This is the right-hand main member of a clay thrower's frame, which slopes 11 degrees down to the rear. Measure x right from the frame's centre plane, y forward, and z up from the rail's top.

- A pedal swings between the two rails and needs the inner face at x = 16.5. Its 10 mm pivot screw crosses at y -122, z -17.
- An 8 mm hoop stud crosses at y -197, z -21.
- M8 bolts come down at x = 32: the pedestal's at y -153 and -48, the crossbar's at y 11.
- The crossbar's downturned leg starts at y 22. The rear foot plate lies across y -550.
- A stop plate and a tie, both 33 mm wide, are welded between the rails.

A shooter's weight bends the rail with 115 N·m at y -248. Each throw also shakes the pedestal sideways with about 250 N, or 320 N when fired empty, 265 mm above the rail. It stands outdoors on turf. We need 3,000 a year.

The rail needs an upright wall for the cross pins and a flat top for the bolts, which is what an angle section gives. I use rolled 30 x 30 x 4 angle in S355, sawn to 571 mm, drilled, welded and powder coated. Its flange points outward, so the inner face stays clear for the pedal and the bolts have room for a socket.

The front end stops at y 21, 1 mm short of the crossbar's downturned leg.

The section modulus at the wall's lower edge is about 880 mm³, so 115 N·m gives 130 MPa. S355 leaves room for the sideways shake, which adds to the stress round the pedestal's front bolt.

The pivot and stud holes are 10.3 and 8.3 mm, close to their pins. The M8 bolt holes are 9 mm, to take up welding errors.

The model, in CadQuery:

```python
"""Right rail."""

import cadquery as cq

CLEAR = {3: 3.4, 4: 4.5, 5: 5.5, 6: 6.6, 8: 9}  # clearance holes, by thread
CLOSE = {8: 8.3, 10: 10.3}  # holes at pivots
RAIL_REAR, RAIL_FRONT, RAIL_IN, RAIL_H, RAIL_T = -550, 21, 16.5, 30, 4  # rolled angle 30 x 30 x 4
BOLT_X, BAR_BOLT_Y = 32, 11
PEDESTAL_BOLTS = (-153, -48)
PEDAL_PIVOT = (-122, -17)
STUD_AT = (-197, -21)
STUD_D = 8

rail = (
    cq.Workplane("XZ", origin=(RAIL_IN, RAIL_FRONT, 0))
    .polyline([
        (0, 0),
        (RAIL_H, 0),
        (RAIL_H, -RAIL_T),
        (RAIL_T, -RAIL_T),
        (RAIL_T, -RAIL_H),
        (0, -RAIL_H),
    ])
    .close()
    .extrude(RAIL_FRONT - RAIL_REAR)
    .copyWorkplane(cq.Workplane("XY"))
    .pushPoints([(BOLT_X, y) for y in (BAR_BOLT_Y, *PEDESTAL_BOLTS)])
    .hole(CLEAR[8])
)
for place, size in ((PEDAL_PIVOT, 10), (STUD_AT, STUD_D)):
    rail = (
        rail.copyWorkplane(cq.Workplane("YZ", origin=(RAIL_IN + RAIL_T, 0, 0)))
        .pushPoints([place])
        .hole(CLOSE[size])
    )

result = rail
```
